This closes a drone's lithium battery for good. Datum: the case's rim as z 0, up; y from the craft's centre, plug end −y; mm.

The rim is 1.1 wide. Outside, the case is 34.4 wide from y −29 to 31.5, front corners cut 3.5 at 45°, with a 20 wide nose to y −32. The nose wall is open over 12.4 for a socket. The craft's belly is 1.4 above the rim.

Inside, two cells totalling 56 g end 2.3 below the rim. On them lies a foam pad, 24 by 44 and 3 thick, centred at y 3.2, to be squeezed to 2. A circuit board stands upright with its rear face at y −25.5 and top edge 0.1 below the rim; plugging in pushes it rearward.

In a crash the cells press on the lid with 110 N. Children handle the pack, so it must not open, and must resist flame. 50,000 a year.

A pack that must never be opened is better welded than screwed, and screws would need bosses beside the cells. I use flame-rated ABS, injection moulded, for ultrasonic welding.

The plate is 1.1 mm thick, which leaves 0.3 mm to the belly. Along the middle of the rim runs an energy director, 0.5 mm wide and 0.3 mm high with a 70° point, left out at the socket's opening. It melts first and makes the joint. About 170 mm × 0.5 mm gives 85 mm² of weld, so 110 N is 1.3 MPa if it pulls evenly. But the plate bows and pries at the weld, hardest midway along the sides. The pad puts 110 N / 44 mm = 2.5 N per mm of length on the middle 24 mm of a 33 mm span. With fixed edges the plate bends there with about 2.5 × 33 / 8 × (1 − 24² / (3 × 33²)) = 8.5 N·mm per mm. Over the 0.55 mm to the rim's outer edge that is 15.5 N per mm, or 31 MPa, so about 32 MPa in all, less what the case's thin walls ease by giving way. ABS bears about 40 MPa and a weld somewhat less, so it may hold, but I can't count on it: the first welded packs must take 110 N through the pad before the series starts.

Ribs 1.2 mm deep at both sides and the rear sit 0.1 mm inside the walls and hold the lid in place for welding. They end above the cells. A short rib behind the circuit board's top edge backs it against the plug's push. A raised field 0.3 mm high, a little larger than the pad, squeezes the foam to 2 mm.

CAD program (CadQuery, mm):

```python
"""Battery lid. Here z is measured from the craft's centre, up; the case's rim is at z = -10.9."""

import math
import cadquery as cq

WALL = 1.1
FLOOR_Z = -9.5
BAY_Z = -32.4
PACK_W, PACK_FRONT, PACK_REAR, PACK_NOSE_W, PACK_NOSE_Y, PACK_WALL = 34.4, -29, 31.5, 20, -32, 1.1
PACK_SHOULDER = 3.5
DIRECTOR_W, DIRECTOR_H, DIRECTOR_ANGLE = 0.5, 0.3, 70  # the lid's energy director, drawn as moulded; ultrasonic welding melts it into the case's rim
PACK_LOW, PACK_TOP = BAY_Z + WALL, FLOOR_Z - 0.3
CELL_H = 8.5
CELL_Y = 3.2
PAD_W, PAD_L, PAD_T, PAD_SQUEEZE = 24, 44, 3, 1  # foam between the cells and the lid
PACK_BOARD_Y = -25.5
CELLS_Z = PACK_LOW + PACK_WALL
PLUG_W = 12


def pack_plan(inset):
    """A plan with a nose, whose front corners are cut at 45 degrees, less an even inset."""
    half, cut = PACK_W / 2 - inset, PACK_SHOULDER - inset * (2 - math.sqrt(2))
    front, rear = PACK_FRONT + inset, PACK_REAR - inset
    nose, tip = PACK_NOSE_W / 2 - inset, PACK_NOSE_Y + inset
    points = [
        (half, rear), (-half, rear), (-half, front + cut), (cut - half, front),
        (-nose, front), (-nose, tip), (nose, tip), (nose, front),
        (half - cut, front), (half, front + cut),
    ]
    outline = cq.Wire.makePolygon([cq.Vector(x, y, 0) for x, y in points], close=True)
    # the inner corners beside the nose stay sharp
    corners = [v for v in outline.Vertices() if abs(v.Y - front) > 1e-6 or abs(v.X) > nose + 1e-6]
    return outline.fillet2D(1.8 - inset, corners)


def director_plan():
    """A strip along the middle of the case's rim, open at the nose's notch."""
    return (
        cq.Sketch()
        .face(pack_plan((PACK_WALL - DIRECTOR_W) / 2))
        .face(pack_plan((PACK_WALL + DIRECTOR_W) / 2), mode="s")
        .push([(0, PACK_NOSE_Y + 0.5)])
        .rect(PLUG_W + 1, 3, mode="s")
        .reset()
    )


rim = PACK_TOP - PACK_WALL
level = cq.Workplane("XY", origin=(0, 0, rim))

plate = level.placeSketch(cq.Sketch().face(pack_plan(0))).extrude(PACK_TOP - rim, taper=3)
director = level.placeSketch(director_plan()).extrude(-DIRECTOR_H, taper=DIRECTOR_ANGLE / 2)

# ribs that locate it in the case for welding
rib_x = PACK_W / 2 - PACK_WALL - 0.7
rib_front, rib_rear = PACK_FRONT + 8, PACK_REAR - 4
ribs = (
    level.pushPoints([(side * rib_x, (rib_front + rib_rear) / 2) for side in (-1, 1)])
    .rect(1.2, rib_rear - rib_front)
    .moveTo(0, PACK_REAR - PACK_WALL - 0.7)
    .rect(PACK_W - 10, 1.2)
    .moveTo(0, PACK_BOARD_Y + 0.65)
    .rect(4, 1.2)
    .extrude(-1.2, taper=2)
)

# presses the pad
pad_z = CELLS_Z + 2 * CELL_H + PAD_T - PAD_SQUEEZE
presser = (
    cq.Workplane("XY", origin=(0, CELL_Y, rim))
    .placeSketch(cq.Sketch().rect(PAD_W + 1, PAD_L + 1).vertices().fillet(0.5).reset())
    .extrude(pad_z - rim, taper=10)
)

result = plate.union(director).union(ribs).union(presser)
```
